This lever turns the pull of a motorcycle's swingarm links into a push on its shock absorber.

Three parallel pivots, in mm from the shock pivot: shock (0, 0), frame (94, 31.5), links (94, -21). The faces beside them are 28, 70 and 80 mm apart. Clamped sleeves of 17 mm diameter span those gaps. Use drawn-cup needle bearings 17 x 24 x 20 mm and seals 17 x 24 x 3 mm. At the shock pivot, the fork's floor is 21 mm from the axis.

On a hard landing the shock pushes back with 8.6 kN, within 16° of square to the line between shock and frame pivots. The links pull with 20 kN, and the frame pivot carries about 22 kN. It swings through 35°.

Keep it light, since it moves with the wheel. Water and salt are constant. Build rate: 20,000 a year.

A light lever with three wide bearing seats suits a forging. I use 6061-T6, forged with a flat parting down the middle and 3.5° of draft, then machined.

The bosses are 27, 69 and 79 mm wide, which leaves 0.5 mm of play at each side. The shock eye's radius is 16.5 mm at the parting, and the trimmed seam there clears the fork's floor by 4 mm. The two wider bosses have 18.5 mm radius at the parting, and the draft leaves about 4 mm of wall at their ends. All bores are cut in one set-up so that they stay parallel.

Between the bosses, pockets from both sides leave an 8 mm web inside 6 mm ribs. The arm widens in plan toward the frame. Where the ribs meet the two wider bosses, they close in at under 70°, and a forging die can't keep so sharp an edge. The pockets' corners there have a 4 mm radius, like those at the eye.

Its neck, 33 mm from the shock pivot, is about 30 mm deep and 30 mm wide. The draft thins its ribs from nearly 6 mm at the web to about 4.4 mm at their edges. There 8.6 kN x 33 mm over a section modulus of about 3500 mm³ gives 81 MPa, well under the alloy's yield of about 240 MPa.

CAD program (CadQuery, mm):

```python
"""Rocker."""

import cadquery as cq
from math import cos, radians, sin, sqrt, tan

LEAD, LEAD_ANGLE = 1, 30  # the mouth of a bore that takes a seal or a bearing
GAP = 28
RACE_D = 24
END_PLAY = 0.5
RACE_SEAT_D = RACE_D - 0.03  # R6, for a drawn cup in light alloy
BLEND = 3
FORGE_DRAFT = 3.5
EYE, FRAME_PIVOT, LINK_PIVOT = cq.Vector(0, 0), cq.Vector(94, 31.5), cq.Vector(94, -21)
FRAME_W, LINK_GAP = 70, 80
ROCKER_EYE_R, ROCKER_BOSS_R, TOP_R, BACK_R, BELLY_ANGLE = 16.5, 18.5, 47, 30, 11
ARM_FLARE_X, ARM_FLARE, POCKET_X, RIB, WEB = 20, 8, 19, 6, 8
SEAM_W, SEAM_H = 2, 0.5  # what the trimming die leaves of the flash

BELLY = cq.Vector(-sin(radians(BELLY_ANGLE)), -cos(radians(BELLY_ANGLE)))  # square to the belly, outward
PIVOTS = ((EYE, GAP), (FRAME_PIVOT, FRAME_W), (LINK_PIVOT, LINK_GAP))  # where, and the length of the sleeve


def waist(a, a_r, b, b_r, r):
    """The centre of an arc of radius r that touches the circles at a and b, on the left of the way."""
    run, way = (b - a).Length, (b - a).normalized()
    along = ((a_r + r) ** 2 - (b_r + r) ** 2 + run**2) / (2 * run)
    return a + way * along + cq.Vector(-way.y, way.x) * sqrt((a_r + r) ** 2 - along**2)


def belly_blend(at, reach, depth, side):
    """The centre of an arc at that reach from a pivot and that depth towards the belly."""
    drop = depth - at.dot(BELLY)
    return at + BELLY * drop + cq.Vector(-BELLY.y, BELLY.x) * (side * sqrt(reach**2 - drop**2))


def profile(arcs, start, grow=0):
    """Tangent arcs, clockwise, closed by the line of the belly. A hollow arc has a negative radius."""
    arcs = [(centre, r + grow) for centre, r in arcs]
    points = [arcs[0][0] + BELLY * arcs[0][1]]
    for (a, a_r), (b, b_r) in zip(arcs, arcs[1:]):
        points.append(a + (b - a) * (a_r / (a_r - b_r)))
    points.append(arcs[-1][0] + BELLY * arcs[-1][1])

    wire = cq.Workplane("XZ", origin=(0, -start, 0)).moveTo(points[0].x, points[0].y)
    for (centre, r), p, q in zip(arcs, points, points[1:]):
        way = (q - p).normalized()
        wire = wire.threePointArc(centre + cq.Vector(-way.y, way.x) * r, q)
    return wire.close()


def drafted(arcs, start, length, angle):
    """A side outline drawn out from start, with draft."""
    near = profile(arcs, start).val()
    far = profile(arcs, start + length, -length * tan(radians(angle))).val()
    return cq.Workplane(obj=cq.Solid.makeLoft([near, far], True))


def turned(at, points):
    """A body turned about the axis of a pivot."""
    return cq.Workplane("XY", origin=(at.x, 0, at.y)).polyline(points).close().revolve(360, (0, 0), (0, 1))


def boss(at, width):
    r, end = ROCKER_BOSS_R + 0.2, width / 2 - END_PLAY
    end_r = r - end * tan(radians(FORGE_DRAFT))
    return turned(at, [(0, -end), (end_r, -end), (r, 0), (end_r, end), (0, end)])


def race_seat(at, width):
    r, end = RACE_SEAT_D / 2, width / 2 - END_PLAY
    mouth_r = r + LEAD * tan(radians(LEAD_ANGLE))
    return turned(
        at,
        [(0, -end), (mouth_r, -end), (r, LEAD - end), (r, end - LEAD), (mouth_r, end), (0, end)],
    )


top = waist(EYE, ROCKER_EYE_R, FRAME_PIVOT, ROCKER_BOSS_R, TOP_R)
back = waist(FRAME_PIVOT, ROCKER_BOSS_R, LINK_PIVOT, ROCKER_BOSS_R, BACK_R)

outline = [
    (EYE, ROCKER_EYE_R),
    (top, -TOP_R),
    (FRAME_PIVOT, ROCKER_BOSS_R),
    (back, -BACK_R),
    (LINK_PIVOT, ROCKER_BOSS_R),
    (belly_blend(LINK_PIVOT, ROCKER_BOSS_R + 2 * BLEND, ROCKER_EYE_R + 2 * BLEND, -1), -2 * BLEND),
]

# the pocket: a rib inside the outline, its corners rounded at the eye and against the bosses
corner = BLEND + 1
depth = ROCKER_EYE_R - RIB - corner
core_r = ROCKER_BOSS_R - 0.3  # what a boss leaves standing in the pocket
pocket = [
    (belly_blend(EYE, POCKET_X + corner, depth, 1), corner),
    (EYE, -POCKET_X),
    (waist(top, TOP_R + RIB, EYE, POCKET_X, corner), corner),
    (top, -(TOP_R + RIB)),
    (waist(FRAME_PIVOT, core_r, top, TOP_R + RIB, corner), corner),
    (FRAME_PIVOT, -core_r),
    (waist(back, BACK_R + RIB, FRAME_PIVOT, core_r, corner), corner),
    (back, -(BACK_R + RIB)),
    (waist(LINK_PIVOT, core_r, back, BACK_R + RIB, corner), corner),
    (LINK_PIVOT, -core_r),
    (belly_blend(LINK_PIVOT, core_r + corner, depth, -1), corner),
]

pockets = (
    drafted(pocket, WEB / 2, LINK_GAP / 2, -FORGE_DRAFT)
    .faces(">Y")
    .edges()
    .fillet(BLEND)
)

# the arm in plan
eye_w, far = GAP / 2 - END_PLAY, 2 * FRAME_PIVOT.x
flare = eye_w + (far - ARM_FLARE_X) * tan(radians(ARM_FLARE))
rocker = (
    cq.Workplane("XY")
    .polyline([(-far, -eye_w), (ARM_FLARE_X, -eye_w), (far, -flare), (far, flare), (ARM_FLARE_X, eye_w), (-far, eye_w)])
    .close()
    .extrude(far, both=True)
)

for at, width in PIVOTS[1:]:
    rocker = rocker.union(boss(at, width))
rocker = rocker.edges("not (%LINE or %CIRCLE)").fillet(BLEND)

rocker = (
    rocker.intersect(drafted(outline, 0, 0.6 * LINK_GAP, FORGE_DRAFT).mirror("XZ", union=True))
    .cut(pockets)
    .cut(pockets.mirror("XZ"))
    .union(profile(outline, 0, SEAM_H).extrude(SEAM_W / 2, both=True))
)

for at, width in PIVOTS:
    rocker = rocker.cut(race_seat(at, width))

result = rocker
```
